- Gold hem for the roof of a carousel lamp; it covers the roof's raw edge.
- Datum: the roof's axis, and the lowest points of its edge.
- Roof: radius 55.6 mm outside, wall 2 mm. The edge has eight equal arcs, each lowest in its middle and 6.5 mm higher where it meets the next. The roof narrows slowly upward, and this part goes on from below.
- Figures under the roof reach radius 54 mm, but end 21 mm below datum.
- The whole lamp may be 130 mm across.
- Children will grip it: it must hold at a 70 N pull. No sharp lower edge.
- Bedroom use. 100,000 needed yearly.

Eight separate swags would need eight careful placements, so the hem is one ABS ring, painted gold and glued on.

A ledge 1.5 mm thick runs under the roof's edge and follows its arcs. It sets both height and angle, because the ring can only seat with its swags in line. It reaches in to 52.5 mm radius, past the roof's inner face, and covers the whole edge.

The inner face starts about 0.2 mm outside the roof, which is room for glue, and opens by 1 degree upward, so the ring slides on from below without scraping.

The band is 6.6 mm high in the middle of a swag and 4.6 mm between swags. It flares downward to about 118 mm across, inside the 130 mm limit. The outer lower edge is rounded by 0.8 mm for small hands. Fingers that curl under the hem also meet the ledge's inner lower edge, which would be sharp if it were left square, so it is rounded by 0.5 mm. The mould parts along the swags at their widest line, so it needs no slide.

The model, in FreeCAD:

```python
"""Canopy trim: the hem of the roof.

Z is the roof's axis. Heights count from the surface that the lamp stands on,
so the lowest points of the roof's edge lie at Z = 123.9.
"""

import FreeCAD as App
import Part
from FreeCAD import Vector
from math import radians, tan

DRAFT = 1
GLUE_GAP = 0.15
SCALLOPS = 8
CANOPY = [(55.6, 122, 0), (55.5, 128, 0), (55.2, 134, 0.2), (53.6, 140, 0.7), (50.4, 145.5, 1.1), (45.4, 150.3, 1.4), (39.1, 154.6, 1.6),
          (32, 158.4, 1.5), (25, 161.8, 1.1), (18.2, 165.1, 0.6), (12.8, 168.2, 0.2), (9.8, 170.8, 0), (8.8, 172.5, 0)]
HEM_TOP, HEM_LOW = (133.5, 129), (128.9, 122.4)  # heights at a peak and in the middle of a swag
HEM_R, HEM_LEDGE_R, HEM_LEDGE_T, HEM_ROUND = (56.8, 59.2), 52.5, 1.5, 0.8
HEM_LEDGE_ROUND = 0.5  # on the ledge's inner lower edge, for fingers that curl under
HEM_SEAT = [z + HEM_LEDGE_T for z in HEM_LOW]

ORIGIN, Z_AXIS = Vector(0, 0, 0), Vector(0, 0, 1)


def slope(height, angle=DRAFT):
    return height * tan(radians(angle))


def turned(*points, arc=360):
    """A polygon of (radius, height) turned about Z, over an arc whose middle lies on X."""
    outline = Part.makePolygon([Vector(r, 0, z) for r, z in points + points[:1]])
    solid = Part.Face(outline).revolve(ORIGIN, Z_AXIS, arc)
    return solid.rotated(ORIGIN, Z_AXIS, -arc / 2)


def scalloped(cusp, middle, to, inner=44, outer=64):
    """One sector between a flat face and a scalloped one, with the middle of the scallop on X."""
    half = 180 / SCALLOPS
    wires = []
    for r in (inner, outer):
        w = slope(r, half)
        start, end = Vector(r, -w, cusp), Vector(r, w, cusp)
        scallop = Part.Arc(start, Vector(r, 0, middle), end).toShape()
        sides = Part.makePolygon([end, Vector(r, w, to), Vector(r, -w, to), start])
        wires.append(Part.Wire([scallop] + sides.Edges))
    return Part.makeLoft(wires, True, True)


def make_canopy_trim():
    top, low, seat = HEM_TOP[0], HEM_LOW[1], CANOPY[0][0] + GLUE_GAP
    canopy = turned((0, low), (seat, low), (seat + slope(top + 1 - low), top + 1), (0, top + 1))
    swag = turned((HEM_LEDGE_R, low - 0.5), (HEM_R[1], low - 0.5), (HEM_R[0], top + 0.5), (HEM_LEDGE_R, top + 0.5), arc=360 / SCALLOPS)
    swag = swag.cut(scalloped(*HEM_TOP, top + 5))
    swag = swag.cut(scalloped(*HEM_LOW, low - 5))

    outer_edge = max(swag.Edges, key=lambda e: e.CenterOfMass.x)
    swag = swag.makeFillet(HEM_ROUND, [outer_edge])

    # the inner face, at the ledge's radius
    inner_face = next(f for f in swag.Faces if isinstance(f.Surface, Part.Cylinder))
    ledge_edge = min(inner_face.Edges, key=lambda e: e.CenterOfMass.z)
    swag = swag.makeFillet(HEM_LEDGE_ROUND, [ledge_edge])

    swag = swag.cut(scalloped(*HEM_SEAT, top + 5).common(canopy))

    swags = [swag.rotated(ORIGIN, Z_AXIS, i * 360 / SCALLOPS) for i in range(SCALLOPS)]
    return swags[0].multiFuse(swags[1:])


result = make_canopy_trim()
Part.show(result)
```
